This is the rear right corner post of a welded steel bench frame with an overhead canopy. Heights count from its lower end, which stands on a 6 mm foot plate.

- The frame's top is at 2,094 mm.
- Cross rails 40 mm high meet its inner face, centred at 474, 682, 1,974 and 2,074 mm; a floor rail 25 mm high meets it at 12.5 mm. Rails running forward meet its front face at 12.5, 682 and 2,074 mm.
- Two boxes on its rear face are held by M6 screws that pass from front to rear at 104, 424, 1,389, 1,434 and 1,499 mm.
- The buyer hangs light fittings on M10 bolts running across the station, at steps of about 100 mm above the table, without drilling.
- A swinging arm can push it sideways with 280 N at 1,383 mm.
- Dry hall; 12 a year.

The post has to match 40 mm rails and take bolts both ways, so it is 40 mm square S235 tube with a 2 mm wall, sawn to 2,094 mm, drilled in a jig and powder coated with the frame.

For the buyer's fittings, thirteen 12 mm holes run across it at 102.5 mm pitch, from 844 to 2,074 mm, with four more below. Four of the seventeen end inside cross rails. All the mouths are broken 0.4 mm because hands and cables meet them.

The five M6 places are drilled 12.1 mm instead of 6.6 mm. Each takes a welded-in sleeve, since a through screw would otherwise squeeze the thin walls together.

The arm's push acts between the rails at 682 and 1,974 mm: 280 × 701 × 591 / 1,292 = 90 N m. With a 12 mm hole in both stressed walls that is 35 MPa. One further 6.6 mm hole sits in the front wall at 1,544 mm.

The part in CadQuery (millimetres):

```python
"""Right upright."""

import cadquery as cq

CLEARANCE = {4: 4.5, 5: 5.5, 6: 6.6, 8: 9, 10: 11, 12: 13.5}
EDGE_BREAK = 0.4  # at 45 degrees, on cut edges that a hand meets

HEIGHT = 2100
TUBE, TUBE_R = 40, 4
TUBE_WALL = 2
TABLE_Z, TABLE_T = 720, 12
RAIL_TOP = TABLE_Z - TABLE_T
FOOT_T = 6
ROW_D = 12
CANOPY_Z = HEIGHT - TUBE / 2
BOX_RAIL_Z = 480
SPARE_HOLE_Z = 1550
UPRIGHT_ROW = [CANOPY_Z - 102.5 * k for k in range(13)] + [RAIL_TOP - TUBE / 2, 580, BOX_RAIL_Z, 40]
VALVE_PANEL_Z = 1085
UPRIGHT_BOLT_Z = [VALVE_PANEL_Z + z for z in (310, 355, 420)] + [110, 430]
FRAME_M6 = 12.1  # holes for the welded-in sleeves

length = HEIGHT - FOOT_T
inner = TUBE - 2 * TUBE_WALL

bore = cq.Workplane("XY").rect(inner, inner).extrude(length).edges("|Z").fillet(TUBE_R - TUBE_WALL)
tube = cq.Workplane("XY").rect(TUBE, TUBE).extrude(length).edges("|Z").fillet(TUBE_R).cut(bore)

# Through holes with both mouths broken.
row = (
    cq.Workplane("XZ")
    .pushPoints([(0, z - FOOT_T) for z in UPRIGHT_ROW])
    .circle(ROW_D / 2)
    .extrude(TUBE / 2, both=True)
)
tube = tube.cut(row).faces("<Y or >Y").edges("%CIRCLE").chamfer(EDGE_BREAK)

sleeve_holes = (
    cq.Workplane("YZ")
    .pushPoints([(0, z - FOOT_T) for z in UPRIGHT_BOLT_Z])
    .circle(FRAME_M6 / 2)
    .extrude(TUBE / 2, both=True)
)
spare_hole = (
    cq.Workplane("YZ", origin=(-TUBE / 2, 0, SPARE_HOLE_Z - FOOT_T))
    .circle(CLEARANCE[6] / 2)
    .extrude(TUBE_WALL)
)

result = tube.cut(sleeve_holes).cut(spare_hole)
```
